Belt drives on both flanks of a robot's forearm run behind die-cast lids. The joint between lid and arm has to keep out grinding dust and spatter.
- Coordinates are from the wrist pivot, x forward, z up; the other flank is the mirror image.
- Joint outline: radius 55 about the pivot, then straight lines with rounded corners at (−52, 50) R70, (−205, 98) R300, (−385, 111) R48, (−391, 6) R15, (−325, 2) R30, (−290, 16) R60 and (−66, −27.5) R30.
- M4 screws: (−33, 47), (−132, 69), (−228, 92.5), (−335, 101), (−382.5, 48), (−345, 9), (−240, 12), (−165, −3), (−90, −17.5).
- The arm's rim is 5 mm wide, the lid's 2.5 mm. Round the pivot on the right flank the arm's is only 4 mm, and a bearing's retaining plate lies flush inside it. Both are flat, and the lid's is as cast.
- Oil mist, 0 to 45 °C. Lids come off for belt service.
- 8,000 a year, two per robot.

A flat seal serves both flanks if it is simply turned over, so one steel-rule die cuts all 8,000 from NBR sheet, which stands oil mist.

The sheet is 1 mm thick and is meant to be squeezed to 0.8 mm, a fifth, to take up the unevenness of the cast rim. Nothing but the tightening of the screws limits the squeeze, so they need an even, light torque.

The band is 4 mm wide. That is wider than the lid's 2.5 mm rim, so a slightly shifted lid still lands on rubber, and narrower than the arm's 5 mm rim, so it doesn't hang into the belt's room. Round the pivot on the right flank it just fills the 4 mm rim, and if it shifts there, it only lies on the retaining plate. At each screw it widens to an eye of 5.5 mm radius round a 4.5 mm hole. The eyes are trimmed to the outline, so nothing sticks out, and once the screws are through, they hold the limp ring in place, except round the pivot.

There the band alone wouldn't seal reliably: some 300 mm of the joint has no screw, against 110 mm at most elsewhere. To squeeze solid NBR by a fifth takes about 2 N/mm² on the lid's 2.5 mm rim, or 1.5 kN over that stretch, and under such a load the lid's nose, which juts 111 mm past the line through the last two screws, would spring up by at least 0.6 mm, three times the squeeze. Along this stretch the band is therefore stuck to the arm's rim with oil-proof, neutral-curing silicone sealant, and a 2 mm bead of the same is laid on top before the lid goes on. The bead is still soft then and needs no pressure: its section of 3.1 mm², spread over the lid's 2.5 mm rim, fills a gap of up to 1.2 mm. At each belt service it is cut through with a thin blade to free the lid, and renewed.

CAD program (CadQuery, mm):

```python
"""Cover gasket, laid flat: the origin is the wrist pivot, y is the arm's z, and z is the thickness."""

import math
import cadquery as cq


def bends(*points):
    """The circles that round the corners (x, y, r) of a line; its first and last points only give the way."""
    circles = []
    for a, (x, y, r), b in zip(points, points[1:-1], points[2:]):
        u, v = ((cq.Vector(*p[:2]) - cq.Vector(x, y)).normalized() for p in (a, b))
        centre = cq.Vector(x, y) + (u + v) * (r / abs(u.cross(v).z))
        circles.append((centre.x, centre.y, math.copysign(r, v.cross(u).z)))
    return circles


def contour(circles, inset=0):
    """The outline inside a band laid anticlockwise round circles (x, y, r); a negative r is a hollow."""
    circles = [(cq.Vector(x, y), r - inset) for x, y, r in circles]
    normals = [math.atan2((b - a).y, (b - a).x) - math.acos((ra - rb) / (b - a).Length) for (a, ra), (b, rb) in zip(circles, circles[1:] + circles[:1])]

    def on(k, angle):
        centre, r = circles[k]
        return centre.x + r * math.cos(angle), centre.y + r * math.sin(angle)

    outline = cq.Workplane("XY").moveTo(*on(0, normals[-1]))
    for k, (_, r) in enumerate(circles):
        a, b = normals[k - 1], normals[k]
        turn = (b - a) % math.tau if r > 0 else -((a - b) % math.tau)
        outline = outline.threePointArc(on(k, a + turn / 2), on(k, b)).lineTo(*on((k + 1) % len(circles), b))
    return outline.close()


METRIC = {3: (0.5, 3.4, 5.5, 2.5, 6), 4: (0.7, 4.5, 7, 3, 8), 5: (0.8, 5.5, 8.5, 4, 10), 6: (1, 6.6, 10, 5, 11), 8: (1.25, 9, 13, 6, 15), 10: (1.5, 11, 16, 8, 18), 12: (1.75, 13.5, 18, 10, 20)}
GASKET = 1
GASKET_WIDTH = 4
ARM_OUTLINE = [(0, 0, 55), *bends((-5, 54), (-52, 50, 70), (-205, 98, 300), (-385, 111, 48), (-391, 6, 15), (-325, 2, 30), (-290, 16, 60), (-66, -27.5, 30), (-34, -44))]
COVER_HOLES = [(-33, 47), (-132, 69), (-228, 92.5), (-335, 101), (-382.5, 48), (-345, 9), (-240, 12), (-165, -3), (-90, -17.5)]  # none round the pivot, where sealant shuts the joint

bosses = cq.Workplane("XY").pushPoints(COVER_HOLES).circle(5.5).extrude(GASKET)
holes = cq.Workplane("XY").pushPoints(COVER_HOLES).circle(METRIC[4][1] / 2).extrude(GASKET)
opening = contour(ARM_OUTLINE, GASKET_WIDTH).extrude(GASKET).cut(bosses)

gasket = contour(ARM_OUTLINE).extrude(GASKET).cut(opening).cut(holes)

result = gasket
```
